Middle body of a fan-less servo motor. Datum: front end face and shaft axis.
- Holds a steel stator 120.1 mm across and 50 mm long, front face at 18 mm. It has a notch 4.2 wide and 2 deep toward the socket side. It must be held against up to 18 N·m and gives off over 80 W.
- Joins two end shields 102 mm apart. Spigots, 6 mm long: 118.96 mm at the front, 120.96 mm at the rear. Each shield is clocked by a 3 mm dowel at (-52.5, 37.5) and has four M5 screws on a 136 mm circle from 59°, reaching in 12 mm (front) and 14 mm (rear).
- Four M8 mounting screws with 13 mm heads pass outside it, on a 145 mm circle at 45°.
- Carries a 42 mm square socket pedestal centred at 81 mm, with M3 screws on a 31 mm square. Winding leads pass into it, and it is earthed through the housing. Inside it, the socket's earth lead ends in an M4 ring terminal, 8 mm across, screwed to the housing at 74 mm and x = -6.
- Room: 130 mm square.
- IP65; 20,000 a year.

The job is to hold a hot stator and shed its heat, so the housing is a 6063-T6 extrusion with lengthwise grooves on all four sides. The pedestal's side keeps a plain strip about 42 mm wide.

- **Section:** 129 mm across, with the corners cut back to a 128 mm round. That clears the M8 heads by 2 mm.
- **Bore:** it steps up from 119 to 120 to 121 mm. The stator slides in from the rear past a 120.5 mm relief and stops on the front step.
- **Fit:** 0.1 mm of interference gives heat contact. A rise of about 76 K takes it away, so two holes take 4 mm pins. One pin enters the notch, and the other stands behind the stack.
- **Screws:** grooves over the M5 threads are only 1.7 mm deep, which leaves 2 mm of metal.
- **Pedestal:** shallow bare spot faces under its screws carry earth. A 14 mm hole lets the leads through.

The model, in build123d:

```python
"""Housing. Z = 0 is the front end face; Z runs to the rear and Y toward the sockets.
Sizes that end in _Z are measured from the motor's mounting face, FLANGE_T in front of that."""

from math import cos, radians, sin, sqrt, tan
from build123d import *

LEAD_IN = 0.5
PIN_FIT = 0.02
TAP_DRILL = {3: 2.5, 4: 3.3, 5: 4.2, 6: 5}
PITCH = {3: 0.5, 4: 0.7, 5: 0.8, 6: 1}
FLANGE_T = 14
HOUSING_L = 102
HOUSING_W, SIDE_W, TUBE_D = 129, 82, 128
GROOVES, GROOVE_FIRST, GROOVE_PITCH, GROOVE_W = 8, 4, 4.7, 2.7
GROOVE_ROOT_D, GROOVE_DEEP, GROOVE_SHALLOW = 126, 2.7, 1.7
CHEEK_GROOVES, CHEEK_GROOVE_W, CHEEK_GROOVE_DEEP = (51.5, 55.5, 59.5), 2.2, 1
TIE_CIRCLE = 136
TIE_ANGLE = 59
TIE_THREAD = 16
DOWEL_D = 3
DOWEL_IN = 6
DOWEL_AT = (-52.5, 37.5)
RAW_BORE = 118
FRONT_SEAT = 119
STATOR_D = 120
REAR_SEAT = 121
SEAT_L, RELIEF_D = 6, 120.5  # the stator slides and turns freely in the relief behind its seat
POWER_Z = 95
SOCKET_HOLES = 31
LEAD_HOLE = 14
LEAD_Z = 102
EARTH_X = -6
EARTH_Z = 88
SPOT_DEEP, SPOT_D, EARTH_SEAT_W, EARTH_SEAT_RUN = 0.3, 6, 10, 5  # bare spot faces under the pedestal's collars and the earth lug
SHEET, SHEETS, STACK_Z = 0.5, 100, 32
STACK = SHEET * SHEETS
STATOR_PIN = 4
STATOR_PIN_Z = 80
STACK_END_Z = STACK_Z + STACK
EARTH_Y = HOUSING_W / 2 - SPOT_DEEP
STATOR_PINS = [(0, STATOR_PIN_Z), (-EARTH_X, STACK_END_Z + STATOR_PIN / 2 + 0.3)]
FROM_TOP = (Align.CENTER, Align.CENTER, Align.MAX)


def turned(point, angle):
    x, y, a = *point, radians(angle)
    return x * cos(a) - y * sin(a), x * sin(a) + y * cos(a)


def on_circle(diameter, count, start=0):
    return [turned((diameter / 2, 0), start + k * 360 / count) for k in range(count)]


TIES = on_circle(TIE_CIRCLE, 4, TIE_ANGLE)
SOCKET_SCREWS = [(x * SOCKET_HOLES / 2, y * SOCKET_HOLES / 2) for x, y in ((1, 1), (-1, 1), (-1, -1), (1, -1))]
HOUSING_BORE = [(REAR_SEAT / 2 + LEAD_IN, HOUSING_L), (REAR_SEAT / 2, HOUSING_L - 1), (REAR_SEAT / 2, HOUSING_L - SEAT_L - 1),
                (RELIEF_D / 2, HOUSING_L - SEAT_L - 2), (RELIEF_D / 2, STACK_END_Z - FLANGE_T), (STATOR_D / 2, STATOR_PIN_Z - FLANGE_T),
                (STATOR_D / 2, STACK_Z - FLANGE_T), (FRONT_SEAT / 2, STACK_Z - FLANGE_T), (FRONT_SEAT / 2, 1), (FRONT_SEAT / 2 + LEAD_IN, 0)]


def ring(points, blends=(), radius=1.2):
    """The solid that a (radius, z) outline sweeps about Z, with the corners numbered in blends rounded."""
    with BuildPart() as part:
        with BuildSketch(Plane.XZ) as outline:
            with BuildLine():
                Polyline(*points, close=True)
            make_face()
            if blends:
                fillet([outline.vertices().sort_by_distance((*points[k], 0))[0] for k in blends], radius)
        revolve(axis=Axis.Z)
    return part.part


def bore(contour):
    """What a boring bar takes out inside a contour."""
    (r, z), end = contour[0], contour[-1][1]
    out = z + (1 if z > end else -1)
    return ring([(0, out), (r, out), *contour, (0, end)])


def drill_depth(size, thread):
    return thread + 3 * PITCH[size]


def drilled(diameter, depth):
    """A blind hole along -Z with the drill's point."""
    r = diameter / 2
    return ring([(0, 0), (r, 0), (r, -depth), (0, -depth - r * tan(radians(20)))])


def tapped(size, thread):
    """A blind tapped hole along -Z."""
    r, depth = TAP_DRILL[size] / 2, drill_depth(size, thread)
    return ring([(0, 0), (size / 2, 0), (size / 2, -thread), (r, -thread), (r, -depth), (0, -depth - r * tan(radians(20)))])


def body_outline(over=0):
    """Square with its corners relieved for the mounting bolts."""
    with BuildSketch() as outline:
        for angle in (0, 90):
            RectangleRounded(HOUSING_W + over, SIDE_W + over, 1 + over, rotation=angle)
        Circle((TUBE_D + over) / 2)
    return outline.sketch


def fin_groove(deep):
    """A groove below Y = 0, with a round root and the rounds of the fin tips beside it."""
    w = GROOVE_W / 2
    with BuildSketch() as groove:
        Polygon((-w, -deep), (w, -deep), (w, 0), (w + 0.7, 0), (w + 0.7, 1), (-w - 0.7, 1), (-w - 0.7, 0), (-w, 0), align=None)
        fillet([v for v in groove.vertices() if abs(v.Y) < 0.01 and abs(v.X) < w + 0.01], 0.5)
        fillet(groove.vertices().group_by(Axis.Y)[0], 0.9)
    return groove.sketch


def side_grooves(first):
    """The grooves of one side, from the one numbered first outward, and of its two cheeks."""
    half = HOUSING_W / 2
    with BuildSketch() as grooves:
        for k in range(first, GROOVES):
            x = GROOVE_FIRST + k * GROOVE_PITCH
            for hand in (1, -1):
                over_screw = hand > 0 and k >= GROOVES - 2
                deep = GROOVE_SHALLOW if over_screw else min(half - sqrt((GROOVE_ROOT_D / 2) ** 2 - x ** 2), GROOVE_DEEP)
                with Locations((hand * x, half)):
                    add(fin_groove(deep))
        with Locations(*[(hand * SIDE_W / 2, y) for y in CHEEK_GROOVES for hand in (1, -1)]):
            RectangleRounded(2 * CHEEK_GROOVE_DEEP, CHEEK_GROOVE_W, 0.6)
    return grooves.sketch


def housing_section():
    with BuildSketch() as section:
        add(body_outline())
        # The socket side keeps a plain strip for label and pedestal
        add(side_grooves(GROOVES // 2), mode=Mode.SUBTRACT)
        with PolarLocations(0, 3, 90, 270):
            add(side_grooves(0), mode=Mode.SUBTRACT)
        Circle(RAW_BORE / 2, mode=Mode.SUBTRACT)
    return section.sketch


def side_plane(y, z):
    """A plane on the socket side: its X is the motor's, its Y points to the front."""
    return Plane((0, y, z), x_dir=(1, 0, 0), z_dir=(0, 1, 0))


with BuildPart() as part:
    extrude(housing_section(), amount=HOUSING_L)
    add(bore(HOUSING_BORE), mode=Mode.SUBTRACT)
    for z, flip in ((0, 180), (HOUSING_L, 0)):
        with Locations(*[Location((x, y, z), (flip, 0, 0)) for x, y in TIES]):
            add(tapped(5, TIE_THREAD), mode=Mode.SUBTRACT)
        with Locations(Location((*DOWEL_AT, z), (flip, 0, 0))):
            add(drilled(DOWEL_D - PIN_FIT, DOWEL_IN + 1), mode=Mode.SUBTRACT)
    # Pedestal screws, lead hole, earth screw and stator pins
    for x, z, diameter in [*[(x, POWER_Z + y, 3) for x, y in SOCKET_SCREWS], (0, LEAD_Z, LEAD_HOLE), (EARTH_X, EARTH_Z, 4),
                           *[(x, z, STATOR_PIN - PIN_FIT) for x, z in STATOR_PINS]]:
        with Locations(side_plane(HOUSING_W / 2, z - FLANGE_T).location * Pos(x, 0)):
            Cylinder(diameter / 2, 12, align=FROM_TOP, mode=Mode.SUBTRACT)
    # Earth seats, kept free of paint, and dry under the pedestal's gasket
    with BuildSketch(side_plane(EARTH_Y, POWER_Z - FLANGE_T)):
        with Locations(*SOCKET_SCREWS):
            Circle(SPOT_D / 2)
        with Locations((EARTH_X + EARTH_SEAT_RUN / 2, POWER_Z - EARTH_Z)):
            SlotCenterToCenter(EARTH_SEAT_RUN, EARTH_SEAT_W)
    extrude(amount=SPOT_DEEP, mode=Mode.SUBTRACT)

result = part.part
```
